- Holds glass and seal up inside a chamber lid, and closes the latch's channel from below.
- Datum: centre of the face on which the lid shuts; u right, v back, w up, in mm.
- Seal: a rubber ring whose flat underside lies at w 4, out to radius 122.5. Its lip hangs lower, within radius 114, and must move freely.
- Glass: 0.8 kg, resting on the seal. Seal, glass and the gasket over it stack 11.2 mm high, in the 10.5 mm between w 4 and the frame's roof.
- Latch bolt: slides at w 4.2, above the part, at the front.
- Lid magnet: 10 mm across, at (80, -108), its end at w 4.5. It works a reed switch below the lid, through the part, which must not be magnetic.
- Lid frame: bosses tapped M4, their ends at w 6.5, at (±49, -126), (±110, -79), (±110, 82) and (±68, 118).
- Frame's inside: 124.5 to each side, 132.5 behind, 144.5 in front, where it is an arc about v 57.
- Nothing, screw heads included, may come below w 2.
- Solvent vapour, wiping. 600 a year.

The sheet must lie just under w 4, yet the bosses end at 6.5. Dimples solve both: 1 mm stainless with its upper face at w 4, raised by 2.5 mm at each screw. The sheet meets the boss there, and the 2.2 mm button head of an M4 screw disappears in the hollow. As drawn, nothing comes below w 3.

The opening is 232 mm across. That clears the seal's lip by 2 mm and leaves a 6.5 mm ledge under its flat. The outline follows the frame with 0.4 mm of play, so the part drops in and also covers the bolt's channel.

Sides only 8 mm wide are enough for 0.8 kg of glass on eight screws. The rubber, 0.7 mm too thick for its room, bows them down between the screws, but by no more than that: to w 2.3, still above w 2. A turret punch nibbles the opening and the curved front, and forms the dimples last, without a dedicated press tool. Passivated 304 stands the vapour, and lets the magnet's field through to the switch.

The part in CadQuery (millimetres):

```python
"""Retainer. x is u and y is v; z = 0 is the underside of the sheet, at w 3."""

import cadquery as cq

ARC_CENTRE = 57
LID_SIZE = (128, -148, 136)
LID_WALL = 3.5
LID_SCREWS = [(side * u, v) for side in (-1, 1) for u, v in ((49, -126), (110, -79), (110, 82), (68, 118))]
RETAINER_T, RETAINER_HOLE, DIMPLE_D, DIMPLE_H = 1, 232, 11, 2.5


def lid_plate(size, thickness, grow=0):
    """A plate with the outline of the lid: straight sides and back, and a round front."""
    half, front, rear = size
    sides = (
        cq.Workplane("XY")
        .center(0, rear + grow - 200)
        .rect(2 * (half + grow), 400)
        .extrude(thickness)
    )
    return (
        cq.Workplane("XY")
        .center(0, ARC_CENTRE)
        .circle(ARC_CENTRE - front + grow)
        .extrude(thickness)
        .intersect(sides)
    )


def dimples(rise):
    """The cones that form the retainer's upper (rise = its thickness) or lower face (rise = 0)."""
    r = DIMPLE_D / 2
    cone = cq.Solid.makeCone(r + DIMPLE_H, r, DIMPLE_H)
    return (
        cq.Workplane("XY", origin=(0, 0, rise))
        .pushPoints(LID_SCREWS)
        .eachpoint(lambda loc: cone.moved(loc))
    )


opening = cq.Workplane("XY").circle(RETAINER_HOLE / 2).extrude(RETAINER_T)
screw_holes = cq.Workplane("XY").pushPoints(LID_SCREWS).circle(4.5 / 2).extrude(5)

result = (
    lid_plate(LID_SIZE, RETAINER_T, -LID_WALL - 0.4)
    .cut(opening)
    .union(dimples(RETAINER_T))
    .cut(dimples(0))
    .cut(screw_holes)
)
```
